- Job: seal a plain-cut 1/8 inch fluoropolymer tube in a flat-bottomed port and grip it, under a finger-tight nut.
- Datum: the port's floor and axis. The tube's end rests on the floor.
- Tube: 3.175 mm outside diameter, 3.28 mm at most.
- Port: 1/4-28 thread, at least 5.36 mm inside its crests; floor 6.4 mm deep at the shallowest, where one turn (0.907 mm) of nut thread must still engage.
- Nut: 3.3 mm hole opening into a seat at 45° to the axis.
- Load: 180 to 350 N along the axis. Liquid at 34 bar, the rating at room temperature, pushes the tube out with 27 N.
- Environment: water, ethanol, acetonitrile, dilute acid, bleach; 80 °C in use, 121 °C when autoclaved loose.
- Shop limits: presses need about 0.8 mm of general wall; lathe time is about 13 s a piece.
- Quantity: 500,000 a year, each used once.

The nose must collapse onto the tube at 180 N while the foot seals on the floor. ETFE bears the liquids and yields near 23 MPa, soft enough for finger torque.

A 10° cone thins the wall to 0.41 mm at the throat and 0.2 mm at the rim. The throat's 4.8 mm² yields at about 110 N. The 3.8 mm nose lands on the nut's seat just outside its hole.

The flat foot has a 7.9 mm² ring, which carries 23 MPa at 180 N, right at the yield. The 4.9 mm band clears the thread by 0.23 mm a side, and the 4.9 mm length leaves 1.65 turns in the shallowest port.

The bore is 3.3 mm at the throat, like the nut's hole, with a 3.4 mm mouth to lead the tube in. It opens by 0.5° a side toward the foot to release the core pin. A 3.2 mm throat would fit 3.175 mm tube snugly but be 0.08 mm too small for the largest, 3.28 mm; at 3.3 mm that tube has 0.02 mm to spare. The band keeps 0.77 mm of wall, about what the presses need.

The rim is too thin to fill, so the piece is moulded with extra wall over the cone, which is then turned off. The gate stands low on the band, clear of the seals. At 350 N the whole piece takes a set.

The model, in CadQuery:

```python
"""Ferrule."""

from math import radians, tan
import cadquery as cq

BORE_D = 3.3  # at the throat, a slip fit on 3.175 mm tube that still passes the largest, 3.28; open right through
BASE_D = 4.9  # under the 5.2 that a 1/4-28 UNF flat-bottom port takes
NOSE_D = 3.8  # bears in the cone of a 1/4-28 flangeless nut, which closes it on the tube
MOUTH_D = 3.4
LENGTH = 4.9
BAND_H = 1.9
LEAD_IN = 0.9  # depth over which the mouth narrows to the throat
DRAFT = 0.5  # degrees, on the band, and in the bore from throat to sealing face
RIM_R = 0.08
SHOULDER_R = 0.5
FOOT_R = 0.1  # keeps the parting line off the sealing face
BORE_BREAK = 0.05  # keeps the core pin's joint off the flat sealing face
GATE_W, GATE_H, GATE_R, GATE_DRAFT = 0.6, 0.5, 0.2, 10
GATE_PROUD = 0.05  # as trimmed; 0.15 at most, which clears the port's 5.36 minor diameter
THROAT_Z = LENGTH - LEAD_IN
SHOULDER_D = BASE_D - 2 * BAND_H * tan(radians(DRAFT))
FOOT_BORE_D = BORE_D + 2 * (THROAT_Z - BORE_BREAK) * tan(radians(DRAFT))

wall = (
    cq.Sketch()
    .polygon(
        [
            (FOOT_BORE_D / 2, BORE_BREAK),
            (FOOT_BORE_D / 2 + BORE_BREAK, 0),
            (BASE_D / 2, 0),
            (SHOULDER_D / 2, BAND_H),
            (NOSE_D / 2, LENGTH),
            (MOUTH_D / 2, LENGTH),
            (BORE_D / 2, THROAT_Z),
            (FOOT_BORE_D / 2, BORE_BREAK),
        ]
    )
    .vertices(">Y")
    .fillet(RIM_R)
    .reset()
    .vertices(cq.selectors.NearestToPointSelector((SHOULDER_D / 2, BAND_H, 0)))
    .fillet(SHOULDER_R)
    .reset()
    .vertices(cq.selectors.NearestToPointSelector((BASE_D / 2, 0, 0)))
    .fillet(FOOT_R)
    .reset()
)
ferrule = cq.Workplane("XZ").placeSketch(wall).revolve(360, (0, 0, 0), (0, 1, 0))

# The trimmed gate stands on the parting line, low on the band
gate = (
    cq.Sketch()
    .trapezoid(GATE_W, GATE_H, 90 - GATE_DRAFT)
    .vertices(">Y")
    .fillet(GATE_R)
    .reset()
)
ferrule = ferrule.union(
    cq.Workplane("YZ", origin=(BASE_D / 2 + GATE_PROUD, 0, FOOT_R + GATE_H / 2))
    .placeSketch(gate)
    .extrude(-(BASE_D - BORE_D) / 4)  # ends inside the wall
)

result = ferrule
```
